The forearm rolls on this shaft inside the elbow housing. Positions are in mm along its axis, from the elbow joint forward.

- 250: forearm face, with a Ø60 pilot hole 4 deep and eight M8 on Ø86, screwed from behind.
- 219–229: lip seal on Ø70.
- 200–218: angular-contact bearing, bore 60.
- 5–23: angular-contact bearing, bore 55, with a 2 mm shim ahead of it.
- −13 to 5: gear wheel, bore 55, shrunk on, with an 8 × 7 × 16 key centred at −4.
- −24 to −13: locknut M55×2.
- −43 to −35: lip seal on Ø50.

A Ø38 cable tube lines the whole length. Allow 500 Nm of bending at the front bearing and 150 Nm of torque. The shaft runs in oil. Our lathe takes 300 mm. One per robot, 1,500 a year.

Everything slides on from the rear, so the diameters step up toward the flange: 50, 55, 59, 60, 70 and 102 mm. The part is 297 mm long, just inside the lathe's 300.

I turn it from thick 42CrMo4 tube, which saves drilling out the 38 mm bore, and grind the bearing and seal seats. Bending is mild: the Ø59 section has 16,700 mm³, so 500 Nm gives 30 MPa. The thin place is under the key, where a 4 mm seat in Ø55 leaves 4.5 mm of wall.

The front bearing stands against the Ø70 shoulder at 218. At the rear, the locknut clamps wheel, inner ring and shim against the shoulder at 25. The shim alone then sets the preload, and the nut can be drawn fully tight. If the thread ended at −13, level with the wheel's rear face, the nut would jam on the thread's run-out before it clamps. So the full thread goes on to −12 and runs out by −9, under the wheel, which keeps 14 mm of its 18 mm seat. Over 18 mm the shrink fit would hold 330 Nm without the key; over 14 mm it holds 330 × 14/18 = 257 Nm, still above the 150 Nm of torque.

The flange is 12 mm thick with eight 9 mm holes, and a 3 mm spigot centres it in the forearm.

The rear seal goes on lip first over the Ø50 end, where a 0.5 mm chamfer could fold or cut the lip. So that end has a smooth taper from Ø46 to Ø50 over 4 mm, which stops at −40, short of where the lip runs. Its tip is thinner than the wall under the key, but carries no load.

The model, in FreeCAD:

```python
"""Hollow shaft."""

import FreeCAD as App
import Part
from FreeCAD import Vector
from math import cos, radians, sin

X, Z = Vector(1, 0, 0), Vector(0, 0, 1)


def polar(r, angle):
    return r * cos(radians(angle)), r * sin(radians(angle))


def ring(d, count, first=0):
    return [polar(d / 2, first + 360 * k / count) for k in range(count)]


LEAD_IN = 0.5
CLEAR = {3: 3.4, 4: 4.5, 5: 5.5, 6: 6.6, 8: 9, 10: 11, 16: 18.5}
SLIP = 0.04
SEAT = 0.01
WHEEL_4_KEY = (8, 7, 16, 55, -4)  # w, h, length, shaft, z
FRONT_BEARING = 200
SHAFT_FLANGE = 250
NECK_SCREWS = ring(86, 8, 22.5)
# The rear seal's lip rides up a smooth taper, from 46 at the end to 50 at -40. These corners (radius, z) bound what is turned off; the taper's line runs on by 1 at both ends
SEAL_TAPER = [(22.5, -45), (25.5, -39), (25.5, -45)]
# The first 55 length is for the M55x2 thread: full to -12, and run out by -9, under the wheel
HOLLOW_SHAFT = ([(50, -44, -24), (55, -24, -9), (55 + SEAT, -9, 25), (59, 25, FRONT_BEARING), (60 + SEAT, FRONT_BEARING, 218), (70, 218, 238),
                 (102, 238, SHAFT_FLANGE), (60 - SLIP, SHAFT_FLANGE, 253)], [(38, -44, 253)])


def spun(profile):
    """A revolve of corners (radius, height) about the Z axis."""
    points = [Vector(r, 0, z) for r, z in profile]
    return Part.Face(Part.makePolygon(points + points[:1])).revolve(Vector(0, 0, 0), Z, 360)


def contour(steps, inside=False):
    """Corners (radius, z) along turned steps, with a lead-in chamfer on each standing edge."""
    sign, points = -1 if inside else 1, []
    for k, (d, z0, z1) in enumerate(steps):
        rises = [sign * (d - steps[j][0]) / 2 if 0 <= j < len(steps) else 9 for j in (k - 1, k + 1)]
        first, last = (min(LEAD_IN, 0.4 * rise, 0.3 * (z1 - z0)) if rise > 0.2 else 0 for rise in rises)
        if first:
            points.append((d / 2 - sign * first, z0))
        points += [(d / 2, z0 + first), (d / 2, z1 - last)]
        if last:
            points.append((d / 2 - sign * last, z1))
    return points


def turned(outside, inside):
    return spun(contour(outside) + contour(inside, True)[::-1])


def key_seat(key):
    w, h, length, shaft, z = key
    depth, over = h / 2 + 0.5, 1
    seat = Part.makeBox(depth + over, w, length, Vector(shaft / 2 - depth, -w / 2, z - length / 2))
    corners = [e for e in seat.Edges if abs(e.tangentAt(e.FirstParameter).dot(X)) > 0.9]
    return seat.makeFillet(w / 2 - 0.1, corners)


flange_holes = [Part.makeCylinder(CLEAR[8] / 2, 13 + 1, Vector(x, y, SHAFT_FLANGE - 13)) for x, y in NECK_SCREWS]

blank = turned(*HOLLOW_SHAFT)
piece = blank.cut(spun(SEAL_TAPER))
piece = piece.cut(flange_holes + [key_seat(WHEEL_4_KEY)])

result = piece
Part.show(result)
```
